In the top of a robot's base, this case joins a waist reducer to its gears; heights are from the base's top face and positions from the waist axis. The base offers a 146 mm bore 5 mm deep, below it an opening 143 mm across, cut out to 81 mm ahead so that the motor passes, and six M6 threads on 162 mm, the reducer sits 8 mm up with an 84 mm pilot 5 mm long, an O-ring of 1.5 mm cord and eight M5 screws on 100 mm, and a 6 mm motor plate closes the case from 19 mm below, on four M5 screws and two 4 mm dowels. Greased module 1 gears, 56 teeth on the axis and 40 teeth 48 mm ahead, run 5 to 15 mm below; a 10 mm overrun pin 83 mm behind must be free to bend sideways, two earth wires end on M4 screws, tilting reaches 258 N m, and 1,500 are built a year.

This one piece has to line up reducer, wheel and pinion, so all its seats are milled from a single A356 casting. A gravity die gives the gear pocket, and the cutter only finishes it.

The flange is 176 mm across and 8 mm thick. At 258 N m the hardest-pulled reducer screw sees 4 · 258 / (8 · 0.1) = 1.3 kN, which M5 takes easily. A 4 mm spigot centres the case in the base.

Under the flange a wall follows the two gears down to the motor plate. The pocket clears the wheel by 1.5 mm, the pinion by 1 mm and the pinion's upper face by 2 mm, so it holds little grease. Over the wheel a 61 mm hole lets it in from above, on the reducer's shaft. Between its roof and the reducer's pilot bore 5.5 mm of metal remain. The dowel holes in the wall's foot fix the 48 mm between the gears, and so their backlash.

A notch 30 mm wide in the flange leaves the pin 9.3 mm to bend either way, where it meets the notch's rounded corners. Two M4 holes under the spigot take the earths.

CAD program (OpenSCAD, mm):

```openscad
// Gear case.

$fn = 96;
FINE = 360;  // facets of the large rounds
eps = 0.01;

STOCK = 1.5;
PLAY = 0.02;
PITCH_4 = 0.7;
PITCH_5 = 0.8;
CLEAR_6 = 6.6;

// J1 reducer
R1_PILOT = 84;
R1_SUNK = 5;
R1_FIXED = [8, 5, 100, 22.5];  // count, diameter, bolt circle, start angle

O_GROOVE = [2.1, 1.15];
BASE_H = 157;

// J1 gear case
CASE_D = 176;
CASE_T = 8;
CASE_PILOT = 146;
CASE_SCREWS = [6, 6, 162, 0];
J1_TEETH = [40, 56];
J1_MODULE = 1;
J1_MOTOR_Y = -J1_MODULE * (J1_TEETH[0] + J1_TEETH[1]) / 2;
J1_PLATE_Z = 132;
J1_PLATE_T = 6;
J1_PLATE_SCREWS = [[-37, -40], [37, -40], [-30, 24], [30, 24]];
J1_DOWELS = [[-35, -20], [35, -20]];
J1_STOP_R = 83;
CASE_EARTHS = [[22, 56], [6, 58]];
SPOT_D = 11;

// the gear case's z = 0 lies on the base
CASE_FOOT = J1_PLATE_Z + J1_PLATE_T - BASE_H;
CASE_SPIGOT = -4;
CASE_ROOF = -3;

PINION_R = J1_MODULE * (J1_TEETH[0] / 2 + 1) + 1;
WHEEL_R = J1_MODULE * (J1_TEETH[1] / 2 + 1) + 1.5;

// Draft of the cast walls
function rim_r(z) = CASE_D / 2 + 0.3 * (z + STOCK) / (CASE_T + 2 * STOCK);
function wall_grow(z) = 0.4 * (z - CASE_FOOT + STOCK) / (CASE_SPIGOT - CASE_FOOT + STOCK);

// Places evenly spaced on a bolt circle.
module circle_of(count, d, start = 0) {
    for (k = [0 : count - 1])
        rotate([0, 0, start + 360 * k / count])
            translate([d / 2, 0, 0])
                children();
}

module at(places, z) {
    for (p = places)
        translate([p[0], p[1], z])
            children();
}

module rectangle(u0, u1, v0, v1, r) {
    translate([u0 + r, v0 + r])
        offset(r = r)
            square([u1 - u0 - 2 * r, v1 - v0 - 2 * r]);
}

// A round seat sunk into the top face.
module bore(d, depth) {
    translate([0, 0, CASE_T - depth])
        cylinder(d = d, h = depth + eps, $fn = FINE);
}

// A through hole from the top face down to z.
module drill(d, z) {
    translate([0, 0, z - eps])
        cylinder(d = d, h = CASE_T - z + 2 * eps);
}

// Blind threads; the tap drill goes two pitches deeper and ends in its point.
module tap(thread, pitch, depth) {
    core = (thread - pitch) / 2;
    deep = depth + 2 * pitch;
    rotate_extrude()
        polygon([
            [0, -eps], [thread / 2, -eps], [thread / 2, depth],
            [core, depth], [core, deep], [0, deep + core * 0.36]
        ]);
}

// Blind holes for pins; the drill goes deeper and ends in its point.
module ream(d, depth) {
    core = (d - 0.2) / 2;
    rotate_extrude()
        polygon([
            [0, -eps], [d / 2, -eps], [d / 2, depth],
            [core, depth], [core, depth + 1], [0, depth + 1 + core * 0.36]
        ]);
}

module gear_wall() {
    z1 = CASE_SPIGOT + eps;
    rounds = concat(
        [for (p = J1_PLATE_SCREWS) [p[0], p[1], 7]],
        [[0, 0, 36], [0, J1_MOTOR_Y, 24.5]]
    );
    hull()
        for (p = rounds)
            translate([p[0], p[1], CASE_FOOT])
                cylinder(r1 = p[2] + wall_grow(CASE_FOOT), r2 = p[2] + wall_grow(z1),
                         h = z1 - CASE_FOOT, $fn = FINE);
}

module gear_pocket() {
    h = CASE_ROOF - CASE_FOOT + eps;
    translate([0, 0, CASE_FOOT - eps])
        hull() {
            translate([0, J1_MOTOR_Y, 0])
                cylinder(r = PINION_R, h = h, $fn = FINE);
            cylinder(r = WHEEL_R, h = h, $fn = FINE);
        }
}

// Flange and spigot
module flange() {
    spigot_r = CASE_PILOT / 2 - PLAY;
    rotate_extrude($fn = FINE)
        polygon([
            [0, CASE_SPIGOT], [spigot_r, CASE_SPIGOT], [spigot_r, 0],
            [rim_r(0), 0], [rim_r(CASE_T), CASE_T], [0, CASE_T]
        ]);
}

// Leaves the stop pin room to bend.
module stop_notch() {
    translate([0, 0, -eps])
        linear_extrude(CASE_T + 2 * eps)
            rectangle(-15, 15, J1_STOP_R - 7.5, CASE_D, 10);
}

difference() {
    union() {
        flange();
        gear_wall();
    }

    gear_pocket();

    // Reducer seat, with its O-ring groove
    bore(R1_PILOT + 2 * O_GROOVE[0], O_GROOVE[1]);
    bore(R1_PILOT, R1_SUNK + 0.5);
    bore(2 * WHEEL_R, CASE_T - CASE_ROOF + eps);
    circle_of(R1_FIXED[0], R1_FIXED[2], R1_FIXED[3])
        drill(R1_FIXED[1], CASE_SPIGOT);

    stop_notch();

    // Earth points
    at(CASE_EARTHS, CASE_SPIGOT - eps)
        cylinder(d = SPOT_D, h = 1 + eps);
    at(CASE_EARTHS, CASE_SPIGOT + 1)
        tap(4, PITCH_4, 7.5);

    circle_of(CASE_SCREWS[0], CASE_SCREWS[2], CASE_SCREWS[3])
        drill(CLEAR_6, 0);

    // Motor plate screws and dowels
    at(J1_PLATE_SCREWS, CASE_FOOT)
        tap(5, PITCH_5, 11.5);
    at(J1_DOWELS, CASE_FOOT)
        ream(4, 6);
}
```
